A track wheel on a mower turns on this fixed axle between two steel cheeks whose inner faces are 88 mm apart. From one cheek to the other the axle carries a 20 mm spacer, a bearing 14 mm wide with a 20 mm bore, a second spacer, a second bearing and a third spacer, 88 mm in all, and an M10 bolt through each cheek reaches 16 mm inside it. The bearings load the axle with up to 3,100 N between them, it works in mud, and 3,600 are needed a year.

The bolts should clamp the cheeks onto the spacers and the bearings' inner rings. If the axle were longer than the stack, it would take the clamping itself and leave the rings loose. It is therefore 87.4 mm long, 0.6 mm short.

Its diameter is the bearings' 20 mm. The bearing centres lie 17 mm from the middle and the cheeks at 44 mm, so the bending moment is 1,550 N × 27 mm = 42 N m, or about 53 N/mm². C45 has ample strength for that and takes a good M10 thread.

Each end is drilled 25 mm deep and threaded for 20 mm, so the bolt's 16 mm can't bottom. About 37 mm in the middle stays solid. The part is turned from bar, with 1 mm chamfers that lead the bearings on, and blackened, which adds almost nothing to the diameter.

The part in build123d (millimetres):

```python
"""Axle."""

from build123d import *

SIDES = (-1, 1)
BEARING_D = 20
BEARING_W = 14
SLEEVE_L = 20
BEAM_T = 4
BEAM_HALF = 1.5 * SLEEVE_L + BEARING_W + BEAM_T
AXLE_L, AXLE_THREAD = 2 * (BEAM_HALF - BEAM_T) - 0.6, 20
DOWN = (Align.CENTER, Align.CENTER, Align.MAX)

with BuildPart() as axle:
    Cylinder(BEARING_D / 2, AXLE_L)
    chamfer(axle.edges().filter_by(GeomType.CIRCLE), 1)
    for way in SIDES:
        with Locations(Plane((0, 0, way * AXLE_L / 2), z_dir=(0, 0, way))):
            Cylinder(10 / 2, AXLE_THREAD, align=DOWN, mode=Mode.SUBTRACT)
            Cylinder(8.5 / 2, AXLE_THREAD + 5, align=DOWN, mode=Mode.SUBTRACT)

result = axle.part
```
